Job: carry the right side of a hand-tipped cooking head, and pass the lever's turning force into it. Datum: inner face of the head's cheek plate, positive outwards.

- Cheek and skin are 4.2 mm thick together, with a 26.2 mm hole in the cheek. Four M6 studs point inwards on a 46 mm circle.
- A fixed flanged bush, bore 20.07 mm, reaches from 12.7 to 29.2. It also stops the head's outward movement, after 0.2 mm of play.
- The lever's hub, bore 20.02 mm, sits from 35.2 to 59.2 and must not slide off. Its key is 6 x 6 x 20 mm, centred at 47.2. Its inner end runs on a thrust washer against the bush's fixed housing, which stops the head's inward movement.
- A 6 mm lock rod crosses the axis at 48.2, square to the key and at 45° to the studs. It must not touch the shaft.
- A cover closes the space at 63.2.
- Load: 10 N m of torque; 400 N across while the head swings, and 1.8 kN across at 48.2 when the locked lever is pushed hard.
- Wet kitchen; 400 a year.

The shaft has to bolt on from inside the head and present a journal outside it. I turn it in one piece from stainless 303, with a 64 x 6 mm flange behind the cheek and four 6.4 mm holes for the studs.

A 26 mm neck fills the cheek's hole and so centres the shaft. It ends in a shoulder at 12.5 mm, 0.2 mm from the bush. The journal is 19.98 mm. A circlip groove at 59.2 mm keeps the hub on, and the end at 62.5 mm stays clear of the cover.

Strength doesn't set the diameter: 10 N m gives a plain 20 mm shaft only 6 MPa, and 1.8 kN, 27 mm beyond the bush's middle, bends it with 1,800 x 27 / 785 = 62 MPa. The openings do. The rod gets a 7 mm cross hole, so it passes without touching. The keyway is 3.5 mm deep at right angles to that hole, and 3 mm of metal remains between them.

The model, in build123d:

```python
"""Right pivot shaft. z = 0 is the flange's inner face, 6 mm inside the brief's datum, and z runs outwards. Sizes named _X count from the head's middle."""

from build123d import *

UPRIGHT_X = 231
UPRIGHT_HOLE = 40
BOSS_L = 16
BOSS_PILOT = (UPRIGHT_HOLE - 0.3, 4)
RIGHT_BUSH = (20, 23, 16.5, 30, 1.5)
JOURNAL_FIT = 0.02
END_PLAY = 0.2
HUB_GROOVE = (19, 1.3)
STUB_FLANGE = (64, 6)
STUB_PCD = 46
STUB_HOLE = 6.4
STUB_END = 3.3
STUB_NECK = 26
LEVER_X = 249
THRUST_WASHER = (RIGHT_BUSH[0] + 0.3, 32, 1)
HUB_X = UPRIGHT_X + BOSS_PILOT[1] + THRUST_WASHER[2]
HUB_L = 24
HUB_KEY, HUB_KEY_X = (6, 6, 20, 3.5, 2.8), 248  # DIN 6885: width, height, length, depth in shaft and in hub
ROD_PASS = 7
HEAD_X = 205
SKIN_T = 1.2
CRADLE_T = 3
CRADLE_X = HEAD_X - SKIN_T
STUB_X = CRADLE_X - CRADLE_T - STUB_FLANGE[1]  # inner face of a pivot shaft's flange
RIGHT = (1, 0, 0)
AFT = (0, 1, 0)


def circle_of(pcd, start=45):
    return [polar(pcd / 2, start + 90 * k) for k in range(4)]


def half_section(*corners):
    """Half section of a turned piece about z, from corners (diameter, z) or (diameter, z, chamfer)."""
    p, line = [Vector(c[0] / 2, 0, c[1]) for c in corners], []
    for k, c in enumerate(corners):
        line += [p[k] + (p[n % len(p)] - p[k]).normalized() * c[2] for n in (k - 1, k + 1)] if len(c) > 2 else [p[k]]
    return Face(Wire.make_polygon(line))


def punch(plane, depth, *groups):
    """Feature: round holes through plane, each group a diameter and its places."""
    with BuildSketch() as holes:
        for d, places in groups:
            with Locations(*places):
                Circle(d / 2)
    extrude(plane * holes.sketch, depth, both=True, mode=Mode.SUBTRACT)


def keyway(key, shaft_d, z):
    """Feature: the seat of a key on the +x side of a shaft along z."""
    with BuildSketch() as slot:
        SlotOverall(key[2], key[0], rotation=90)
    extrude(Plane((shaft_d / 2 - key[3], 0, z), AFT, RIGHT) * slot.sketch, key[1], mode=Mode.SUBTRACT)


def pivot_shaft(*corners):
    """The flange's inner face is z = 0; corners run on from the flange's outer face."""
    flange_d, flange_t = STUB_FLANGE
    with BuildPart() as shaft:
        revolve(half_section((flange_d, 0, 0.5), (flange_d, flange_t, 0.5), *corners), Axis.Z)
        punch(Plane.XY, flange_t, (STUB_HOLE, circle_of(STUB_PCD)))
    return shaft.part


RIGHT_CLIP_Z = HUB_X + HUB_L - STUB_X
NECK_Z = UPRIGHT_X - BOSS_L - RIGHT_BUSH[4] - END_PLAY - STUB_X

(groove_d, groove), d, clip, end = HUB_GROOVE, RIGHT_BUSH[0] - JOURNAL_FIT, RIGHT_CLIP_Z, RIGHT_CLIP_Z + STUB_END
with BuildPart() as shaft:
    add(pivot_shaft((STUB_NECK, STUB_FLANGE[1]), (STUB_NECK, NECK_Z, 0.3), (d, NECK_Z), (d, clip), (groove_d, clip), (groove_d, clip + groove), (d, clip + groove), (d, end, 0.6), (0, end), (0, 0)))
    keyway(HUB_KEY, RIGHT_BUSH[0], HUB_KEY_X - STUB_X)
    punch(Plane.XZ, RIGHT_BUSH[0], (ROD_PASS, [(0, LEVER_X - STUB_X)]))

result = shaft.part
```
